A toy robot's mecanum wheel needs a core that joins its parts and takes the axle. Datum: the wheel's axis and its middle plane, outward positive.

- Axle: cross-shaped, 4.78 mm across, ribs 1.84; it runs past both sides of the wheel's inner half and ends at +5.9. The buyer pushes the wheel on by hand, and only this grip keeps it on.
- A fixed beam's face lies at -18.1. The wheel's other parts reach -16 and must never rub on it.
- Two roller cages, back to back, have a bore of 34 mm where they meet, which widens to 34.6 toward the ends and has a 0.3 lead-in at the recess, a groove along it, 2.5 wide and 0.9 deep at the ends and 2.2 wide and 1.0 deep where they meet, and a recess 40.2 x 1.1 in the end face at -16. Both must turn with the axle.
- An outer cap ends in two screw bosses at +3.5, 12.2 mm either side of the axis, for 2.2 mm screws driven from the inner side.
- Torque up to 0.074 N m; weight 2.2 N; axial force up to 2.2 N.
- 120,000 a year.

I make it a cup in ABS, with 1 mm walls. Its outside narrows with the draft from 33.9 mm at the open end to 33.6 where the cages meet, and centres the outer cage there with about 0.2 mm of play a side. A 40 mm flange fills the recess, centres the inner cage with 0.1 mm a side, and clamps both when the cap is screwed on. A key runs along the cup through both grooves, 2.2 mm wide at the flange and 1.9 where the cages meet; at 0.074 N m it carries about 4 N.

The axle's boss runs the full depth, 21.4 mm, so the wheel can lean only slightly on its axle. The cross hole is formed by a core from each end. They meet at a waist 8 mm inside the middle plane, and only there is the hole 0.02 tight on the ribs. The wheel therefore pushes on by hand yet needs several newtons to come off, which a pull test must confirm.

The boss stands 1.9 mm proud of the flange. A wheel that is pushed home stops on this small nose, and its wide faces stay clear of the beam. Four ribs slope from the boss to the wall and stiffen the thin floor, where the two screws pull.

The model, in build123d:

```python
"""Wheel hub. The dark cup that carries both roller cages and takes the cross axle."""

import functools
import math
from collections import defaultdict
from build123d import *

M = 8  # module: pitch of holes and studs
PLAY = 0.1  # each face stands back so far from the grid
DRAFT = 0.6
SLOPE = math.tan(math.radians(DRAFT))
BEAM_W = 7.4
SOCKET_D, SOCKET_RIB = 4.8, 1.82  # at its waist a cross hole is 0.02 tight on the ribs and clears their tips: 7 to 16 N push an axle through
SOCKET_GRIP = 7.3  # default depth of that size; both cross holes here give their own
WHEEL_W = 32
DRUM_D = 34
RIM_D = 40
RIM_T = 1.1
KEY_W = 2
KEY_H = 1
HUB_FLOOR, HUB_WALL = 3.5, 1
HUB_NOSE = 1.9  # the boss stands proud: a wheel that is pushed home stops on it, with its cages clear of the beam
HUB_RIBS, HUB_RIB_H, HUB_RIB_TOE = 4, 6.5, 1  # height at the boss and at the wall
WHEEL_SCREW_R = 12.2
CLEARANCE = 2.5


def level(z, way=1):
    """The sketch plane at height z, facing up or down."""
    return Plane((0, 0, z), x_dir=(1, 0, 0), z_dir=(0, 0, way))


def block(x0, x1, y0, y1, z0, z1, mode=Mode.ADD, corner=0.0):
    """A block that has its size at z0 and narrows by the draft toward z1."""
    way = 1 if z1 > z0 else -1
    with BuildPart() as body:
        with BuildSketch():
            with Locations(((x0 + x1) / 2, way * (y0 + y1) / 2)):
                RectangleRounded(abs(x1 - x0), abs(y1 - y0), corner) if corner > 0 else Rectangle(abs(x1 - x0), abs(y1 - y0))
        extrude(amount=abs(z1 - z0), taper=DRAFT)
    return add(level(z0, way).location * body.part, mode=mode)


def turned(points, axis=Axis.Z, mode=Mode.ADD):
    """Revolves a profile of (radius, height) about z, or of (length, radius) about x."""
    with BuildSketch(Plane.XZ if axis == Axis.Z else Plane.XY) as profile:
        Polygon(*points, align=None)
    return revolve(profile.sketch, axis, mode=mode)


def round_corners(wall, where=lambda edge: True):
    """Rounds the sharp inside corners of the piece so far with half its wall."""
    sides = defaultdict(list)
    for face in faces():
        for edge in face.edges():
            sides[edge].append(face.normal_at(edge @ 0.5))
    corners = [edge for edge, normals in sides.items() if normals[0].cross(normals[-1]).dot(edge % 0.5) < -0.5]
    fillet(list(filter(where, corners)), wall / 2)


@functools.cache
def axle_socket(depth, grip=SOCKET_GRIP, width=SOCKET_RIB):
    """The room of a cross hole from its mouth at z = 0 up to depth; it narrows by the draft, and has its size at the depth grip."""
    arm, rib = SOCKET_D / 2 + grip * SLOPE, width / 2 + grip * SLOPE
    with BuildPart() as room:
        block(-arm, arm, -rib, rib, 0, depth)
        block(-rib, rib, -arm, arm, 0, depth)
    return room.part


back, outside = -WHEEL_W / 2, DRUM_D / 2 - PLAY / 2
narrow, floor, nose = (HUB_FLOOR - back) * SLOPE, HUB_FLOOR - HUB_WALL, back - HUB_NOSE
with BuildPart() as hub:
    turned([(RIM_D / 2, back), (RIM_D / 2, back + RIM_T), (outside, back + RIM_T), (outside - narrow, HUB_FLOOR - 0.5), (outside - narrow - 0.5, HUB_FLOOR), (0, HUB_FLOOR), (0, nose),
            (BEAM_W / 2, nose), (BEAM_W / 2 + narrow, floor), (outside - narrow - HUB_WALL, floor), (outside - HUB_WALL, back + 1), (outside - HUB_WALL + 1, back)])
    with BuildPart(mode=Mode.PRIVATE) as rib:
        block(BEAM_W / 2 - PLAY, outside - HUB_WALL / 2 - narrow, -HUB_WALL / 2 - PLAY, HUB_WALL / 2 + PLAY, floor, floor - HUB_RIB_H)
        turned([(0, floor), (outside, floor), (outside, floor - HUB_RIB_TOE), (BEAM_W / 2, floor - HUB_RIB_H), (0, floor - HUB_RIB_H)], mode=Mode.INTERSECT)
    with PolarLocations(0, HUB_RIBS, 180 / HUB_RIBS):
        add(rib.part)
    round_corners(HUB_WALL)
    block(outside - HUB_WALL / 2 - narrow, outside + KEY_H, -KEY_W / 2 - PLAY, KEY_W / 2 + PLAY, back + RIM_T, HUB_FLOOR)  # key
    with Locations((0, 0, nose)):
        add(axle_socket(M + HUB_NOSE, M + HUB_NOSE), mode=Mode.SUBTRACT)
    with Locations(Location((0, 0, HUB_FLOOR), (180, 0, 0))):
        add(axle_socket(HUB_FLOOR - back - M, HUB_FLOOR - back - M), mode=Mode.SUBTRACT)
    with Locations((0, WHEEL_SCREW_R), (0, -WHEEL_SCREW_R)):
        Cylinder(CLEARANCE / 2, 4 * HUB_FLOOR, mode=Mode.SUBTRACT)

result = hub.part
```
